A bather of 1,110 N steps across this platform at the top of a pool ladder, with wet bare feet, and may stand anywhere on it. From its middle, the two handrails that carry it have their inner faces 238 mm to either side; each is 44 mm thick, with two through holes, 36 mm wide in mid-thickness and 36.8 mm at both faces, 69 mm either side of the centre line, and from outside a cap with a 21.6 mm shank reaches 24 mm into each hole and, 18 mm in, hooks outward by 1.4 mm to keep the handrail on. Two 5/16 in bolts, 410 mm apart and 48 mm toward the dry side, run down to the pool's ledge, which may come within 58 mm below the middle, and their heads must not catch a toe; 20,000 platforms are needed a year.

The slab and its four supports are blown as one hollow HDPE piece, 250 mm wide, 476 mm long and 42 mm thick, with the pegs on the parting plane. Its underside is 21 mm below the middle, well clear of the ledge.

The handrails bear in mid-thickness, 520 mm apart, so a bather in the centre bends it by 1,110 x 520/4 = 144 N·m, about 7 MPa with the holes in the underside taken off. The pegs are 35 mm thick and 30 mm long. The slab overhangs them, so a bather at its very edge, close to a handrail, puts 1,110 x (125 + 69)/138 = 1,560 N on one peg. The handrail's hole is narrowest in the middle and bears there, at a 22 mm lever: 34 N·m, or about 14 MPa, where HDPE yields at about 25 MPa.

Twenty-two cones rise from below and weld the two skins together under the grip pads, so the top bears a heel. A 22 mm hole drilled in each peg's end gives the cap a sharp inner edge to hook behind; a blown edge would be round.

The ledge bolts sit in wells 36.5 mm deep, where the two skins are pressed into 5.5 mm of solid plastic. Their holes are drilled at 9 mm: a 5/16 in bolt measures 7.94 mm, so a hole of 7.9 mm would be 0.04 mm too tight for it to drop through, and 9 mm gives it 1.06 mm of play.

The model, in build123d:

```python
"""Platform."""

from math import cos, radians, tan
from build123d import *

WALL = 3.5  # mean wall of every blown piece, whose corners come out thinner
POOL = 1.8  # the melt rounds the inside corners
DRAFT = 2
BREAK = 3
NECK_D = 10.5
WELD = 5.5
LEG_Y = 260
CELL, CELL_GAP, CELL_H = 32, 1.5, 1.5
CELL_ROW = CELL * cos(radians(30))
FRAME_T = 44
DECK_W = 250
DECK_T = 42
DECK_L = 2 * LEG_Y - FRAME_T
ANCHOR_Y, ANCHOR_D, WELL_DEPTH = 205, 9, DECK_T - WELD  # clearance holes for the 5/16 in (7.94) bolts into the pool's ledge
ANCHOR_X = 48  # toward the dry side, which is +X
PEG_X = 69
PEG_D = 35
PEG_L = 30
PEG_HOLE = 22
UP, DOWN, SIDES = Vector(0, 0, 1), Vector(0, 0, -1), (1, -1)


def slope_of(angle):
    return tan(radians(angle))


def grown(outline, by):
    with BuildSketch() as shape:
        add(outline)
        if by:
            offset(amount=by, kind=Kind.INTERSECTION)
    return shape.sketch


def prism(outline, z, height, slope, radius=0):
    """A solid that narrows from level z over its height (negative: downward) to a round edge."""
    with BuildPart() as part:
        extrude(outline, abs(height), dir=UP)
        draft(part.faces() - part.faces().filter_by(Plane.XY), Plane.XY, slope)
        if radius > 0:
            fillet(part.edges().group_by(Axis.Z)[-1], radius)
    return Pos(0, 0, z) * (part.part if height > 0 else part.part.mirror(Plane.XY))


def half_slab(outline, thick, radius, skin, slope):
    return prism(grown(outline, -skin / cos(radians(slope))), 0, thick / 2 - skin, slope, radius and max(radius - skin, POOL))


def slab(outline, thick, radius, skin, slope=DRAFT):
    """A round-edged plate, drafted both ways from the parting plane."""
    half = half_slab(outline, thick, radius, skin, slope)
    return half + half.mirror(Plane.XY)


def dents(outline, z, depth, skin, slope=DRAFT, blend=1):
    """Cutters for drafted recesses in the face at level z, starting 10 above it."""
    way = 1 if z > 0 else -1
    return [prism(grown(f, skin / cos(radians(slope)) + 10 * slope_of(slope)), z + way * 10, -way * (10 + depth + skin), slope, blend * skin) for f in outline.faces()]


def discs(places, d):
    with BuildSketch() as shape:
        with Locations(places):
            Circle(d / 2)
    return shape.sketch


def cones(places, thick, skin):
    """Cutters for cones from below. Each welds the two skins together under a grip pad, so that the top bears a foot."""
    return dents(discs(places, 36), -thick / 2, thick - 4, skin, 20)


def emboss(outline, z, height, skin, slope):
    """A low pad with gentle flanks on level z."""
    return prism(grown(outline, -skin * slope_of(45 - slope / 2)), z - skin, height, slope)


def honeycomb(rows, columns, z, skin, keep=lambda x, y: True):
    """Six-sided grip pads on level z."""
    with BuildSketch() as cell:
        RegularPolygon((CELL - CELL_GAP) / 2, 6, major_radius=False, rotation=30)
    pad = emboss(cell.sketch, z, CELL_H, skin, 54)
    spots = [(CELL * (n - (rows - 1 - k % 2) / 2), CELL_ROW * (k - columns // 2)) for k in range(columns) for n in range(rows - k % 2)]
    return [Pos(*spot) * pad for spot in spots if keep(*spot)]


def on_axis(at, outward):
    return Plane(at, z_dir=outward).location


PEGS = [on_axis((x * PEG_X, y * DECK_L / 2, 0), (0, y, 0)) for y in SIDES for x in SIDES]


def platform_form(skin):
    top, outline = DECK_T / 2, RectangleRounded(DECK_W, DECK_L, 10)
    props = [(n * CELL, k * CELL_ROW) for n in (-2, 0, 2) for k in range(-7, 8, 2) if n < 2 or abs(k) < 7]
    wells = discs([(ANCHOR_X, y * ANCHOR_Y) for y in SIDES], 30)
    with BuildPart() as peg:
        Cylinder(PEG_D / 2 - skin, 2 * (PEG_L - skin))
        fillet(peg.edges().filter_by(GeomType.CIRCLE), POOL if skin else 4)
    with BuildPart() as platform:
        add(slab(outline, DECK_T, 4, skin))
        add([place * peg.part for place in PEGS])
        if skin:
            fillet(platform.edges(Select.NEW), 1.2 * skin)
        add(honeycomb(7, 15, top, skin, lambda x, y: abs(x - ANCHOR_X) > CELL or abs(y) < ANCHOR_Y - CELL))
        add(cones(props, DECK_T, skin), mode=Mode.SUBTRACT)
        fillet(platform.edges(Select.NEW), 1 if skin else BREAK)
        add(dents(wells, top, WELL_DEPTH, skin, 8), mode=Mode.SUBTRACT)
        fillet(platform.edges(Select.NEW), 1 if skin else BREAK)
    return platform.part


PLATFORM_HOLES = [*[((ANCHOR_X, y * ANCHOR_Y, DECK_T / 2 - WELL_DEPTH), DOWN, ANCHOR_D, DECK_T - WELL_DEPTH + 2) for y in SIDES],
                  *[((x * PEG_X, y * (DECK_L / 2 + PEG_L), 0), (0, -y, 0), PEG_HOLE, 12) for y in SIDES for x in SIDES]]
form = platform_form
holes = PLATFORM_HOLES
stub = False

outside, room = form(0), form(WALL)
drills = [Solid.make_cylinder(d / 2, depth + 2, Plane(Vector(at) - Vector(way) * 2, z_dir=way)) for at, way, d, depth in holes]
with BuildPart() as part:
    add(outside)
    if stub:
        add(Solid.make_cylinder(NECK_D / 2, 4, Plane(holes[-1][0], z_dir=holes[-1][1])))
    add([room, *drills], mode=Mode.SUBTRACT)

result = part.part
```
